This body of a 190 bar wheel motor carries the axle and distributes oil; 1,200 a year, outdoors. Outward from its inner seat: a 128 mm gear stack, 63 mm long, lies inboard on seven M10 screws (102 mm circle), two of them inside 13 mm dowel sleeves that enter this body by 8 mm, with seven oil openings on 75 mm; two check valves, 9 x 12 mm, are pressed into the inner seat on a 106 mm circle; the 60 mm spool has grooves at 17 and 49 mm and switches at 33; 90 mm bearing cups back at 69 and 163; a 131 mm flange seats at 169 on a 100 x 2 O-ring and six M6 (118 mm circle); the frame lies at 179, four M12 on a 120 mm square. A 108 x 80 mm valve block sits 79 mm above the axis at 139, G1/2 ports 52 mm apart; two M12 feet sit 72 mm below at 124, ±39 mm; two G3/8 hoses and a G1/4 drain enter from below, and the tyre pushes 6.7 kN up, 5.3 kN sideways.

So many bores and seats in one body call for a casting: ductile iron, sand cast on its side round one core, then turned, milled, jig drilled and honed. At 1,200 a year the pattern pays.

The parting runs through the axis, so the flange's sides lean 1 degree each way from it. The flange is 80 mm long, which gives the valve block its whole seat and the feet solid iron.

The gear stack lies in a skirt 62.5 mm deep, 0.5 mm shorter than the stack, so the screws clamp the stack and not the skirt.

Seven 7 mm holes slant at 40 degrees from the spool's bore to 8 mm passages. They are drilled through the open skirt, and the feed holes through the hose ports, so none needs a plug. Two 8.8 mm galleries join the spool's grooves to the valve block, with 10.6 mm of iron outside them in the barrel.

The drain opens between the bearings, just past the inner cup.

The part in FreeCAD (millimetres):

```python
"""Motor housing."""

import math
import FreeCAD as App
import Part
from FreeCAD import Vector

FRAME_T = 10
RIB_OFFSET = 60
BARREL_D = 136
SEAM = 1.5
GEAR_D, GEAR_L, DISTRIBUTOR_L, HOUSING_L = 128, 55, 8, 179  # gear ring and distributor plate lie in the housing's skirt
SKIRT_GAP = 0.5
SKIRT_L = GEAR_L + DISTRIBUTOR_L - SKIRT_GAP
EDGE = 0.5  # broken edges and lead-ins
TIE_R = 51
TIE_THREAD = 28
TIE_DRILL = 33
SLEEVE_D = 13
SLEEVE_SEAT = 8
CORD = 2
GROOVE_DEPTH = 1.5
M6 = (6, 1, 5)
M10 = (10, 1.5, 8.5)
M12 = (12, 1.75, 10.2)
G14, G38, G12 = (13.157, 1.337, 11.8), (16.662, 1.337, 15.25), (20.955, 1.814, 19)  # ISO 228 pipe threads
POINT, JIG_POINT = 140, 118  # of the machines' drills, and of those in a jig
ROLLERS = 7
CHAMBERS = [90 + k * 360 / ROLLERS for k in range(ROLLERS)]  # angles of the chambers, their passages and the screws
SLEEVES = CHAMBERS[2::3]
BEARING_OD = 90
CUP_W = 17.5
INNER_CUP_Z = 69
SPOOL_D = 60
VALVE_GROOVES_Z = (49, 17)
TIMING_Z = sum(VALVE_GROOVES_Z) / 2
FLANGE_W, FLANGE_H, FLANGE_L, FLANGE_CORNER, DRAFT = 147, 144, 80, 12, 1
FLANGE_Z = HOUSING_L - FLANGE_L
PAD_W, PAD_TOP, PAD_FILLET = 108, 79, 3
BOLT_SQUARE = 120
BOLT_HOLE = 13
PORT_PITCH, PORT_Z = 52, HOUSING_L - FLANGE_L / 2
PORT_THREAD, PORT_DRILL, PORT_NECK, PORT_DEPTH = 24, 28, 15, 33  # G1/2 ports
SHOULDER_BORE, SHOULDER_Z, RECESS_D, RECESS_Z = 78, INNER_CUP_Z - 3, 132, 169  # the inner cup's shoulder, and the seat of the spigot flange
FLANGE_RING = 100  # O-ring 100 x 2
STEP_D, STEP_Z = FLANGE_RING + 2 * CORD, RECESS_Z - GROOVE_DEPTH
PASSAGE_R, PASSAGE_D, PASSAGE_L, TIMING_D, SLANT = 37.5, 8, 46, 7, 40  # to the chambers
GALLERY_R, GALLERY_D, GALLERY_END_Z, FEED_D = 53, 8.8, 135, 7.5  # from the spool's grooves to the valve block
CHECK_D = 9
CHECK_L = 12
GALLERY_PILOT = 13
HOSE_PORT_Y, HOSE_SPOT_D, HOSE_NECK = -66, 26, 10  # G3/8 in the underside, one into each groove of the spool
PIPE_THREAD, PIPE_DRILL = 15, 18
DRAIN_Z, DRAIN_SPOT_D, DRAIN_THREAD, DRAIN_DRILL, DRAIN_NECK = 87, 23, 14, 16.5, 6  # G1/4 case drain in the barrel's underside
DRAIN_NECK_Z = INNER_CUP_Z + CUP_W + DRAIN_NECK / 2  # it opens between the bearings, just past the inner cup
FOOT_L = 32
FOOT_Z = 124
FOOT_OFFSET = RIB_OFFSET - (FRAME_T + FOOT_L) / 2
FOOT_THREAD = 22
FOOT_DRILL = 26
FOOT_SHIM_LEAD = 1
SPIGOT_SCREW_R, SPIGOT_SCREWS = 59, [30 + 60 * k for k in range(6)]
SPIGOT_THREAD = 19
SPIGOT_DRILL = 22
UP, DOWN = (0, 0, 1), (0, 0, -1)


def polar(r, angle):
    return r * math.cos(math.radians(angle)), r * math.sin(math.radians(angle))


def round_bar(d, start, end):
    return Part.makeCylinder(d / 2, end - start, Vector(0, 0, start))


def drill(part, at, along, d, depth, point=POINT):
    """A hole whose full diameter is depth deep; a point of 180 leaves it flat."""
    at, along = Vector(at), Vector(along)
    part = part.cut(Part.makeCylinder(d / 2, depth, at, along))
    if point < 180:
        tip = d / 2 / math.tan(math.radians(point / 2))
        part = part.cut(Part.makeCone(d / 2, 0, tip, at + along * depth, along))
    return part


def tap(part, at, along, thread, length, depth, point=POINT):
    part = drill(part, at, along, thread[2], depth, point)
    return drill(part, at, along, thread[0], length, 180)


def rims(part, d, z):
    """The circular edges of diameter d about the z axis, at that level."""
    return [e for e in part.Edges if isinstance(e.Curve, Part.Circle) and abs(e.Curve.Radius - d / 2) < 1e-3
            and e.Curve.Center.distanceToPoint(Vector(0, 0, z)) < 1e-3]


def corners(prism, *points):
    """The upright edges of the prism at those points."""
    return [e for e in prism.Edges
            if any(math.dist((e.CenterOfMass.x, e.CenterOfMass.y), p) < 1e-3 for p in points)]


SIGNS = (-1, 1)
BOLTS = [(x * BOLT_SQUARE / 2, y * BOLT_SQUARE / 2) for x in SIGNS for y in SIGNS]


def make_flange():
    lean = math.tan(math.radians(DRAFT))
    x, y, pad = FLANGE_W / 2 - lean * FLANGE_H / 2, FLANGE_H / 2, PAD_W / 2
    right = [(x, -y), (FLANGE_W / 2, 0), (x, y), (pad + lean * (PAD_TOP - y), y), (pad, PAD_TOP)]
    outline = right + [(-a, b) for a, b in reversed(right)]
    wire = Part.makePolygon([Vector(a, b, FLANGE_Z) for a, b in outline + outline[:1]])
    flange = Part.Face(wire).extrude(Vector(0, 0, FLANGE_L))
    flange = flange.makeFillet(FLANGE_CORNER, corners(flange, *[(i * x, j * y) for i in SIGNS for j in SIGNS]))
    return flange.makeFillet(PAD_FILLET, corners(flange, right[3], (-right[3][0], y)))


def timing_hole(angle):
    """Drilled through the skirt, from the spool bore out to a passage: at, along, d, depth."""
    sin, cos, start = math.sin(math.radians(SLANT)), math.cos(math.radians(SLANT)), SPOOL_D / 2 - TIMING_D
    return (*polar(start, angle), TIMING_Z - TIMING_D * cos / sin), (*polar(sin, angle), cos), TIMING_D, (PASSAGE_R - start) / sin


def feed_hole(angle, z):
    """Drilled from a bush in a hose port, across the spool bore to a gallery: at, along, d, depth."""
    mouth, end = Vector(0, HOSE_PORT_Y + PIPE_THREAD, z), Vector(*polar(GALLERY_R, angle), z)
    return mouth, (end - mouth).normalize(), FEED_D, (end - mouth).Length


GALLERIES = [90 + side * 180 / ROLLERS for side in SIGNS]
JIG_HOLES = [((*polar(GALLERY_R, a), GALLERY_PILOT), UP, GALLERY_D, GALLERY_END_Z - GALLERY_PILOT) for a in GALLERIES]
JIG_HOLES += [feed_hole(a, z) for a, z in zip(GALLERIES, VALVE_GROOVES_Z)] + [timing_hole(a) for a in CHAMBERS]
HOSE_NECK_L, DRAIN_NECK_L = 1 - HOSE_PORT_Y - SPOOL_D / 2, 1 - HOSE_PORT_Y - BEARING_OD / 2

housing = round_bar(BARREL_D, -SKIRT_L, FLANGE_Z)
housing = housing.makeChamfer(SEAM, rims(housing, BARREL_D, -SKIRT_L))
housing = housing.fuse(make_flange()).removeSplitter()
# spool bore, bearing bore and the seats of the spigot flange
housing = housing.cut(round_bar(GEAR_D, -SKIRT_L, 0))
housing = housing.cut(round_bar(SPOOL_D, 0, SHOULDER_Z))
housing = housing.cut(round_bar(SHOULDER_BORE, SHOULDER_Z, INNER_CUP_Z))
housing = housing.cut(round_bar(BEARING_OD, INNER_CUP_Z, STEP_Z))
housing = housing.cut(round_bar(STEP_D, STEP_Z, RECESS_Z))
housing = housing.cut(round_bar(RECESS_D, RECESS_Z, HOUSING_L))
mouths = [(GEAR_D, -SKIRT_L), (SPOOL_D, 0), (SPOOL_D, SHOULDER_Z), (BEARING_OD, STEP_Z), (RECESS_D, HOUSING_L)]
housing = housing.makeChamfer(EDGE, [edge for d, z in mouths for edge in rims(housing, d, z)])
for x, y in BOLTS:
    housing = drill(housing, (x, y, HOUSING_L), DOWN, BOLT_HOLE, FLANGE_L, 180)
for angle in SPIGOT_SCREWS:
    housing = tap(housing, (*polar(SPIGOT_SCREW_R, angle), RECESS_Z), DOWN, M6, SPIGOT_THREAD, SPIGOT_DRILL)
for angle in CHAMBERS:
    housing = tap(housing, (*polar(TIE_R, angle), 0), UP, M10, TIE_THREAD, TIE_DRILL)
    housing = drill(housing, (*polar(PASSAGE_R, angle), 0), UP, PASSAGE_D, PASSAGE_L)
for angle in SLEEVES:
    housing = drill(housing, (*polar(TIE_R, angle), 0), UP, SLEEVE_D, SLEEVE_SEAT, 180)
# each port of the pad opens into a gallery, which ends in a check valve and joins one groove of the spool
for side in SIGNS:
    housing = tap(housing, (side * PORT_PITCH / 2, PAD_TOP, PORT_Z), (0, -1, 0), G12, PORT_THREAD, PORT_DRILL)
    housing = drill(housing, (side * PORT_PITCH / 2, PAD_TOP, PORT_Z), (0, -1, 0), PORT_NECK, PORT_DEPTH)
for angle in GALLERIES:
    housing = drill(housing, (*polar(GALLERY_R, angle), 0), UP, GALLERY_D, GALLERY_PILOT + 1)
    housing = drill(housing, (*polar(GALLERY_R, angle), 0), UP, CHECK_D, CHECK_L, 180)
# hose ports and case drain
for z in VALVE_GROOVES_Z:
    housing = drill(housing, (0, HOSE_PORT_Y, z), (0, -1, 0), HOSE_SPOT_D, BARREL_D / 2 + HOSE_PORT_Y + 1, 180)
    housing = tap(housing, (0, HOSE_PORT_Y, z), (0, 1, 0), G38, PIPE_THREAD, PIPE_DRILL)
    housing = drill(housing, (0, HOSE_PORT_Y, z), (0, 1, 0), HOSE_NECK, HOSE_NECK_L)
housing = drill(housing, (0, HOSE_PORT_Y, DRAIN_Z), (0, -1, 0), DRAIN_SPOT_D, BARREL_D / 2 + HOSE_PORT_Y + 1, 180)
housing = tap(housing, (0, HOSE_PORT_Y, DRAIN_Z), (0, 1, 0), G14, DRAIN_THREAD, DRAIN_DRILL, 180)
housing = drill(housing, (0, HOSE_PORT_Y, DRAIN_NECK_Z), (0, 1, 0), DRAIN_NECK, DRAIN_NECK_L)
for side in SIGNS:  # for the foot screws
    housing = tap(housing, (side * FOOT_OFFSET, -FLANGE_H / 2, FOOT_Z), (0, 1, 0), M12, FOOT_THREAD, FOOT_DRILL)
lead = [(1, 0), (0, 1), (-1, 0), (0, -1), (1, 0)]  # lead-in for the foot shims
lead = Part.makePolygon([Vector(-FLANGE_W, -FLANGE_H / 2 + a * FOOT_SHIM_LEAD, FLANGE_Z + b * FOOT_SHIM_LEAD)
                         for a, b in lead])
housing = housing.cut(Part.Face(lead).extrude(Vector(2 * FLANGE_W, 0, 0)))
for hole in JIG_HOLES:
    housing = drill(housing, *hole, JIG_POINT)

result = housing.removeSplitter()
Part.show(result)
```
